This housing carries a measuring bridge's main leg along a granite rail on air pads. Datum: middle of the rail's top; x right, y along, z up; mm.

- Rail 140 wide, 85 high; groove on its left 78 wide, 95 deep.
- Pads 17 thick on M12 x 1 screws: top, 100 across, at y ±250; sides, 80 across, at y ±250, z −42.5. Loads 2100 N and 1450 N.
- Leg seats at z 40: M8 bolts from below at (±70, ±180); 6 mm pins, 7 long, at (100, 140) and (−100, −140), their spacing uncertain by some hundredths.
- Under the right wall, z −104, x 101: M8 at y ±228, ±272, ±40, −182.
- On top: M12 x 1 switches (−58, ±110); ten-port manifold, centred; read-head holder 72 x 16 at (60, 90); cable passage 18 x 56 at (79, −72).
- 60 a year.

The part is a saddle over the rail. Milled from solid it would start as a 51 kg block and end at about 14 kg, so it is sand-cast in A356 and then faced on all six sides.

Top and walls lie between 19 and 40 mm from the rail: room for a 17 mm pad, then 21 mm of metal for its thread, or 19.4 mm at the side pads, where the draft has thinned the wall. A side pad's 1450 N acts 61.5 mm below the wall's root. Over 100 mm of wall that is 12 MPa, far below the casting's yield strength. Inside, 1.5° of draft and 8 mm radii let the pattern out.

The length is 600 mm, which just covers the 100 mm pads at ±250. The left wall ends 15 mm above the groove's floor.

Two round holes would jam on pins whose spacing varies. One pin gets a 6.03 mm hole, the other a slot 9 mm long that points at it: the hole fixes the place, the slot the angle.

CAD program (CadQuery, mm):

```python
"""Foot."""

import math
import cadquery as cq

PITCH = {4: 0.7, 8: 1.25}  # ISO 261
CLEAR = {8: 9}  # ISO 273, medium
COUNTERBORE = {8: 14}
DOWEL_D = 6
DOWEL_PLAY = 0.03
RAIL_W = 140
RAIL_H = 85
GAP = 19
REACH = 40
PAD_SCREW_M = 12
MANIFOLD_PITCH = 12
MANIFOLD_EAR = 9
MANIFOLD_SLOT = 14
MANIFOLD_PORTS = 10
DRAFT, CAST_R = 1.5, 8
SWITCH_M = 12
HOLDER_L, HOLDER_W, HOLDER_T, HOLDER_SCREW, HOLDER_WINDOW = 72, 16, 6, 28, 45
FOOT_L = 600
FOOT_LEFT_D = 80
FOOT_SINK = 6
FOOT_PAD_Y = 250
SIDE_PAD_Z = -RAIL_H / 2
FOOT_W, FOOT_RIGHT_D = RAIL_W + 2 * REACH, RAIL_H + GAP
BAR_SCREW_X = FOOT_W / 2 - 9
BAR_SCREWS = [(BAR_SCREW_X, s * FOOT_PAD_Y + y) for s in (-1, 1) for y in (-22, 22)]
CARRIER_SCREWS = [(BAR_SCREW_X, y) for y in (-182, -40, 40)]
FOOT_DOWELS = [(100, 140), (-100, -140)]
FOOT_SLOT_L, FOOT_DOWEL_DEPTH = 9, 9  # the leg's first dowel enters a hole, its second a slot that points at the hole
RISER_X, RISER_Y, RISER_W, RISER_L = 79, -72, 18, 56  # the cables' way up through the foot
Y_SCALE_X = 60
Y_READER_Y = 90
Y_SWITCHES = [(-58, -110), (-58, 110)]


def tap(body, z, points, m, depth, way=-1):
    """A blind thread, drilled three pitches deeper."""
    core = round(m - PITCH[m], 1)
    for d, length in ((m, depth), (core, depth + 3 * PITCH[m])):
        body = body.cut(
            cq.Workplane("XY", origin=(0, 0, z)).pushPoints(points).circle(d / 2).extrude(way * length)
        )
    return body


def slot(x, y, length, width, span, angle=90):
    """A round-ended slot over a span of z."""
    return (
        cq.Workplane("XY", origin=(x, y, span[0]))
        .slot2D(length, width, angle)
        .extrude(span[1] - span[0])
    )


def saddle(width, left, right):
    """The section of a cast housing over a guide of that width; its walls reach so far down."""
    out, inside = width / 2 + REACH, width / 2 + GAP
    lean = math.tan(math.radians(DRAFT))
    return [
        (-out, REACH),
        (-out, -left),
        (-inside - lean * (GAP + left), -left),
        (-inside, GAP),
        (inside, GAP),
        (inside + lean * (GAP + right), -right),
        (out, -right),
        (out, REACH),
    ]


inside = RAIL_W / 2 + GAP
foot = (
    cq.Workplane("XZ")
    .polyline(saddle(RAIL_W, FOOT_LEFT_D, FOOT_RIGHT_D))
    .close()
    .extrude(FOOT_L / 2, both=True)
    .edges("|Y")
    .edges(cq.selectors.BoxSelector((-inside - 1, -1, GAP - 1), (inside + 1, 1, GAP + 1)))
    .fillet(CAST_R)
)

# pad screws and switches
top = cq.Workplane("XY", origin=(0, 0, REACH))
foot = foot.cut(
    top.pushPoints([(0, -FOOT_PAD_Y), (0, FOOT_PAD_Y)]).circle(PAD_SCREW_M / 2).extrude(-(REACH - GAP + 1))
)
foot = foot.cut(
    cq.Workplane("YZ")
    .pushPoints([(-FOOT_PAD_Y, SIDE_PAD_Z), (FOOT_PAD_Y, SIDE_PAD_Z)])
    .circle(PAD_SCREW_M / 2)
    .extrude(FOOT_W / 2, both=True)
)
foot = foot.cut(
    cq.Workplane("XY", origin=(0, 0, REACH)).pushPoints(Y_SWITCHES).circle(SWITCH_M / 2).extrude(-(REACH - GAP))
)

# manifold seat
manifold_l = (MANIFOLD_PORTS - 1) * MANIFOLD_PITCH + MANIFOLD_SLOT
manifold_screw = MANIFOLD_PORTS * MANIFOLD_PITCH / 2 + MANIFOLD_EAR
foot = foot.cut(slot(0, 0, manifold_l, MANIFOLD_SLOT, (GAP - 1, REACH)))
foot = tap(foot, REACH, [(0, -manifold_screw), (0, manifold_screw)], 4, 10)

# holder seat
foot = foot.cut(slot(Y_SCALE_X, Y_READER_Y, HOLDER_L + 0.6, HOLDER_W + 0.6, (REACH - HOLDER_T, REACH)))
foot = foot.cut(slot(Y_SCALE_X, Y_READER_Y, HOLDER_WINDOW, HOLDER_W + 0.6, (GAP - 1, REACH)))
holder_screws = [(Y_SCALE_X, Y_READER_Y + s * HOLDER_SCREW) for s in (-1, 1)]
foot = tap(foot, REACH - HOLDER_T, holder_screws, 4, 9)

# riser
foot = foot.cut(slot(RISER_X, RISER_Y, RISER_L, RISER_W, (GAP - CAST_R, REACH)))

# foot bolts, sunk from below
for d, height in ((CLEAR[8], REACH - GAP), (COUNTERBORE[8], FOOT_SINK)):
    foot = foot.cut(
        cq.Workplane("XY", origin=(0, 0, GAP)).rarray(140, 360, 2, 2).circle(d / 2).extrude(height)
    )

# dowels
fixed, sliding = FOOT_DOWELS
angle = math.degrees(math.atan2(fixed[1] - sliding[1], fixed[0] - sliding[0]))
foot = foot.cut(
    cq.Workplane("XY", origin=(*fixed, REACH)).circle((DOWEL_D + DOWEL_PLAY) / 2).extrude(-FOOT_DOWEL_DEPTH)
)
foot = foot.cut(
    slot(*sliding, FOOT_SLOT_L, DOWEL_D + DOWEL_PLAY, (REACH - FOOT_DOWEL_DEPTH, REACH), angle)
)

# bar and carrier screws
foot = tap(foot, -FOOT_RIGHT_D, BAR_SCREWS + CARRIER_SCREWS, 8, 20, way=1)

result = foot
```
